The door of our laboratory freezer is a folded steel skin filled with poured foam. We need the piece that closes its lower end and turns on the hinge pin.

The door is 594 mm wide and 44 mm deep, with front corners of 5.6 mm radius. The 0.6 mm skin covers front and sides; a plastic liner closes the back. The underside is 49 mm above the floor.

From the door's right side and front face:
- the pin, 7.8 mm across, stands 16 mm in and 22 mm back and enters 13 mm;
- two 3.5 mm tapping screws for stop plate and closer enter 13.5 mm, at 105 mm in, 22 mm back, and 47 mm in, 8 mm back.

The door stands on the stop plate, which lies flat against the underside. With 100 N down on the open edge, the pin presses sideways with about 110 N. Pushed hard against its stop, the door loads the outer screw with up to 650 N sideways. Expect detergent and 70% ethanol. Make 2,000 a year.

This piece is foam dam, bearing and screw anchor in one, so I mould it in ABS. A 2.5 mm plate follows the door's outline. Lips 2 mm thick and 10 mm high stand just inside the skin at front and sides; they centre the cap before the foam is poured and give it more surface to bond to.

The bearing is a 15 mm boss with an 8 mm hole, 15 mm deep. The pin has 0.2 mm of play and ends 2 mm short of the bottom, so the weight rests on the stop plate and not on the pin's tip. Side pressure is 110 / (7.8 × 13) = 1.1 MPa.

Two 8 mm bosses have 2.8 mm pilot holes for the screws. Left to hold the stop alone, the outer one, 105 mm in, sees a mean of 650 / (3.5 × 13.5) = 14 MPa. But a screw pushed sideways at its mouth tips, and there the pressure is about four times the mean: 55 MPa, while ABS yields at about 40 MPa, and the hole gives way. So the underside has a rib 3 mm high, 4 mm thick and 30 mm long, from 75 to 105 mm in, with its front face 36 mm back, where the rear edge of the 3 mm stop plate bears on it. The stop plate's 3.8 mm holes leave the screws 0.15 mm of play, so the rib bears first. At 74 mm from the pin, against the screw's 89 mm, the rib takes 650 × 89 / 74 = 780 N, or 780 / (30 × 3) = 8.7 MPa; the stop still needs a test. The pin balances this push, with up to 780 / (7.8 × 13) = 7.7 MPa on the bearing, which ABS bears. All three holes are blind, because an open one would fill with foam.

Two hollow pads stand 6 mm down from the underside, at the left and in the middle.

CAD program (build123d, mm):

```python
"""Bottom cap. x runs to the right from the door's middle, y runs back from 60 mm behind its front face, z runs up from the floor."""

from math import radians, tan
from build123d import *

SKIN = 0.6
DRAFT = 0.6
WALL = 2.5
PILOT = 2.7
DOOR_HALF, DOOR_Y, DOOR_BACK, DOOR_Z, DOOR_R = 297, -60, -16, (49, 812), 5
PIVOT = Vector(281, -38)
PIN_D = 8
CLOSER_SCREWS = [(192, PIVOT.Y), (250, PIVOT.Y - 14)]
X, Y, Z = Vector(1, 0, 0), Vector(0, 1, 0), Vector(0, 0, 1)
CUT = Mode.SUBTRACT
SIDES = (-1, 1)


def span(half, middle=0):
    return middle - half, middle + half


def facing(at, way):
    """A place whose z axis points the given way."""
    return Plane(at, x_dir=Y if abs(way.X) > 0.5 else X, z_dir=way).location


def block(x, y, z, along="z", r=0, taper=0, mode=Mode.ADD):
    """A rectangle, extruded from the first limit of one axis to the second."""
    k = "xyz".index(along)
    (start, end), u, v = ((x, y, z) * 2)[k:k + 3]
    n, a, b = ((X, Y, Z) * 2)[k:k + 3]
    plane = Plane(n * start + a * sum(u) / 2 + b * sum(v) / 2, x_dir=a, z_dir=n * (end - start))
    with BuildPart() as pad:
        with BuildSketch(plane):
            size = abs(u[1] - u[0]), abs(v[1] - v[0])
            RectangleRounded(*size, r) if r else Rectangle(*size)
        extrude(amount=abs(end - start))
        if taper:
            draft(pad.faces().filter_by(plane, reverse=True), plane, taper)
    add(pad.part, mode=mode)


def rods(places, way, d, length, taper=0, mode=Mode.ADD):
    seat = (Align.CENTER, Align.CENTER, Align.MIN)
    with Locations([facing(at, way) for at in places]):
        if taper:
            Cone(d / 2, d / 2 - length * tan(radians(taper)), length, align=seat, mode=mode)
        else:
            Cylinder(d / 2, length, align=seat, mode=mode)


def holes(places, way, d, length, taper=0):
    rods(places, way, d, length, taper, CUT)


def on_z(z, places):
    return [(x, y, z) for x, y, *_ in places]


DOOR_IN, SKIN_Z = DOOR_HALF - SKIN, (DOOR_Z[0] + WALL, DOOR_Z[1] - WALL)


def door_slab(z, inset=0, rear=DOOR_BACK):
    with BuildSketch(Plane.XY.offset(z[0])) as outline:
        with Locations((0, rear)):
            Rectangle(2 * (DOOR_HALF - inset), rear - DOOR_Y - inset, align=(Align.CENTER, Align.MAX))
        fillet(outline.vertices().group_by(Axis.Y)[0], DOOR_R + SKIN - inset)
    extrude(outline.sketch, z[1] - z[0])


low, top = DOOR_Z[0], SKIN_Z[0]
with BuildPart() as cap:
    door_slab((low, top))
    block(span(DOOR_HALF - 8), (DOOR_Y + SKIN, DOOR_Y + SKIN + 2), (top, top + 10), taper=DRAFT)
    for s in SIDES:
        block((s * DOOR_IN, s * (DOOR_IN - 2)), (-53, -22), (top, top + 10), taper=DRAFT)
    for x, y in (((-252, -213), (-56, -30)), ((-12, 12), (-32, -19))):  # hollow pads
        block(x, y, (low, low - 6), r=3, taper=5)
        block((x[0] + WALL, x[1] - WALL), (y[0] + WALL, y[1] - WALL), (top, low - 3.5), r=1.5, taper=5, mode=CUT)
    block((192, 222), (-24, -20), (low, low - 3), taper=DRAFT)  # rib behind the stop plate, takes its push
    rods(on_z(top, [PIVOT]), Z, 15, 15, 1)
    holes(on_z(low, [PIVOT]), Z, PIN_D, 15)
    rods(on_z(top, CLOSER_SCREWS), Z, 8, 14.5, 1)
    holes(on_z(low, CLOSER_SCREWS), Z, PILOT + 0.1, 15, DRAFT)

result = cap.part
```
